Warm air, about 5 m³/h, leaves an outdoor robot through a hole at the back of its left plastic pod. The hole needs a grille that passes the air, keeps out fingers and gravel, and doesn't stand proud of the skin.

The hole is 26 mm wide and 44 high with 5.5 mm corners, cut straight fore and aft through skin 3 mm thick. Measured up from its lower edge, the skin looks straight back at the bottom, then follows a hollow curve of about 36 mm radius; from 29 mm up it runs straight, looking back and 52 degrees down. Across its width it also flares slightly toward the body. Rain, hosing and -20 to 50 °C must not harm it. We build 150 robots a year, one such grille on each.

The skin curves in both directions here, so a flat grille would stand out at one edge. I make a plug that copies the skin's outer and inner surfaces, 3 mm thick. A mould for one hand of a small curved piece is hard to justify at 150 a year, so it is sintered from PA12 powder.

The plug is drawn 0.3 mm smaller than the hole all round, and is glued in by its edge. A gap of 0.1 mm would be too small: sintering holds about ±0.3 mm, so a plug drawn 25.8 mm wide can come out at 26.1 mm and not enter the 26 mm hole. Drawn 25.4 mm wide, the widest plug is 25.7 mm, and the glue fills the gap. Three upright slots, 4.5 mm wide and 36 high as seen from behind, stand at 7 mm pitch. They leave 2.5 mm bars and a rim of about 3.5 mm. The open area is 3 × 4.5 × 36 = 486 mm², so 5 m³/h passes at about 3 m/s. The slots run straight fore and aft, like the hole, and water runs down the bars.

CAD program (FreeCAD, mm):

```python
"""Rear left grille, in its place on the robot: x is the robot's right, y its front, z the height over the ground. The hole's lower edge is at z = 305."""

import math
import FreeCAD as App
import Part
from FreeCAD import Vector

DECK_Z, SKIRT_Z, BODY_X, END_Y, LEAN = 475, 160, 179, 331, 8.3
SIDE_T = 3
SLOPE = math.tan(math.radians(LEAN))
POD_X, POD_LEAN, POD_EDGE, POD_DRAFT, POD_BLEND = 259, 4, 6, 4, 27
POD_PROFILE = [(302, 140), (301, 222, 70), (206, 290, 40), (206, 348, 50), (287, 432, 19), (252, 463, 25), (213, 461, 40), (62, 366, 150),
               (-45, 364, 250), (-260, 403, 25), (-294, 366, 19), (-222, 310, 38), (-301, 226, 70), (-302, 140)]
VENT_X, VENT_W, VENT_Y = 223, 26, (222, 278)
VENTS = {1: (370, 411), -1: (305, 349)}  # front and rear: lower and upper edge


def path(corners):
    """Lines through corners (x, y), rounded where a corner has a radius as its third number."""
    points, ends = [Vector(*c[:2]) for c in corners], []
    for k, (corner, p) in enumerate(zip(corners, points)):
        if len(corner) < 3 or not corner[2]:
            ends.append((p, None, p))
            continue
        a, b = (points[k - 1] - p).normalize(), (points[k + 1] - p).normalize()
        half = math.acos(a.dot(b)) / 2
        leg = corner[2] / math.tan(half)
        ends.append((p + a * leg, p + (a + b).normalize() * (corner[2] * (1 / math.sin(half) - 1)), p + b * leg))
    edges = []
    for k, (start, mid, end) in enumerate(ends):
        if mid is not None:
            edges.append(Part.Arc(start, mid, end).toShape())
        if k + 1 < len(ends) and (ends[k + 1][0] - end).Length > 1e-6:
            edges.append(Part.LineSegment(end, ends[k + 1][0]).toShape())
    return edges


def point_along(edges, distance):
    """Place and tangent at a distance along a path of lines and arcs."""
    while len(edges) > 1 and distance > edges[0].Length:
        distance -= edges[0].Length
        edges = edges[1:]
    first, last = edges[0].ParameterRange
    u = first + (last - first) * min(distance / edges[0].Length, 1)
    return edges[0].valueAt(u), edges[0].tangentAt(u)


def pod_stations():
    """Points along the pod's outline, closer in its bends: place, outward normal, and the width of the blend into the body's side."""
    line, count = path(POD_PROFILE), 700
    length = sum(e.Length for e in line)
    fine = [point_along(line, length * k / count) for k in range(count + 1)]
    fine = [(p, Vector(t.y, -t.x)) for p, t in fine]
    room = []
    for p, n in fine:
        to_end = math.copysign(1, p.x) * n.x + SLOPE * n.y
        room.append(min(POD_BLEND, (DECK_Z - 2 - p.y) / max(n.y, 0.01), (END_Y - 2 - (p.y - SKIRT_Z) * SLOPE - abs(p.x)) / max(to_end, 0.01)))
    near = lambda values, k, reach: values[max(k - reach, 0):k + reach + 1]
    mean = lambda values, reach: [sum(near(values, k, reach)) / len(near(values, k, reach)) for k in range(len(values))]
    blend = mean(mean([min(near(room, k, 12)) for k in range(count + 1)], 8), 8)
    steps = mean([1 + 28 * (b[1] - a[1]).Length for a, b in zip(fine, fine[1:])], 5)
    run = [sum(steps[:k]) / sum(steps) for k in range(count + 1)]
    picks = [min(range(count + 1), key=lambda k: abs(run[k] - i / 110)) for i in range(111)]
    return [(*fine[k], blend[k]) for k in picks]


def pod(wall):
    """The right pod as a solid, wall under its skin: a leaning face, a rounded edge, a drafted flank and a blend."""
    rows = []
    for p, n, blend in pod_stations():
        face = POD_X - (p.y - SKIRT_Z) * math.tan(math.radians(POD_LEAN))
        top, turn = face - POD_EDGE * (1 - math.sin(math.radians(POD_DRAFT))), 90 - POD_DRAFT
        row = []
        for angle in (8, 27, 47, 66, turn):
            out = (POD_EDGE - wall) * math.sin(math.radians(angle)) - POD_EDGE
            row.append((face - POD_EDGE + (POD_EDGE - wall) * math.cos(math.radians(angle)) - out * n.y * math.tan(math.radians(POD_LEAN)), out))
        foot = (top - BODY_X) * math.tan(math.radians(POD_DRAFT))
        knee = Vector(BODY_X + 0.2 * (blend - foot), foot)
        a, c = Vector(top, 0), Vector(BODY_X, blend)
        for t in (0.015, 0.04, 0.08, 0.14, 0.22, 0.32, 0.44, 0.56, 0.68, 0.78, 0.87, 0.94, 1):
            weights = ((1 - t) ** 2, 3 * t * (1 - t), t * t)
            q = (a * weights[0] + knee * weights[1] + c * weights[2]) * (1 / sum(weights))
            way = ((a - q) * (2 * t - 2) + (knee - q) * (3 - 6 * t) + (c - q) * (2 * t)).normalize()
            row.append((BODY_X - wall if t == 1 else q.x - wall * way.y, q.y + wall * way.x))
        rows.append([Vector(x, p.x + n.x * out, p.y + n.y * out) for x, out in row])
    rings = []
    for ring in zip(*rows):
        curve = Part.BSplineCurve()
        curve.interpolate(Points=list(ring), Parameters=[float(k) for k in range(len(ring))])
        rings.append(Part.Wire([curve.toShape(), Part.LineSegment(ring[-1], ring[0]).toShape()]))
    return Part.makeLoft(rings, True, False, False, 8)


def vent_opening(end, gap=0):
    low, high = VENTS[end]
    depth = VENT_Y[1] - VENT_Y[0]
    corner = Vector(VENT_X - VENT_W / 2 + gap, min(end * y for y in VENT_Y), low + gap)
    box = Part.makeBox(VENT_W - 2 * gap, depth, high - low - 2 * gap, corner)
    return box.makeFillet(5.5 - gap, [e for e in box.Edges if abs(e.BoundBox.YLength - depth) < 0.01])


def vent_grille(end):
    """A slotted plug that follows the pod's flank."""
    low, high = VENTS[end]
    plug = vent_opening(end, 0.3)  # sintering holds about 0.3 each way; glue fills the gap
    plug = plug.common(pod(0)).cut(pod(SIDE_T))
    for x in (-7, 0, 7):
        plug = plug.cut(Part.makeBox(4.5, 100, high - low - 8, Vector(VENT_X + x - 4.5 / 2, end * 255 - 50, low + 4)))
    return plug


result = vent_grille(-1).mirror(Vector(0, 0, 0), Vector(1, 0, 0))
Part.show(result)
```
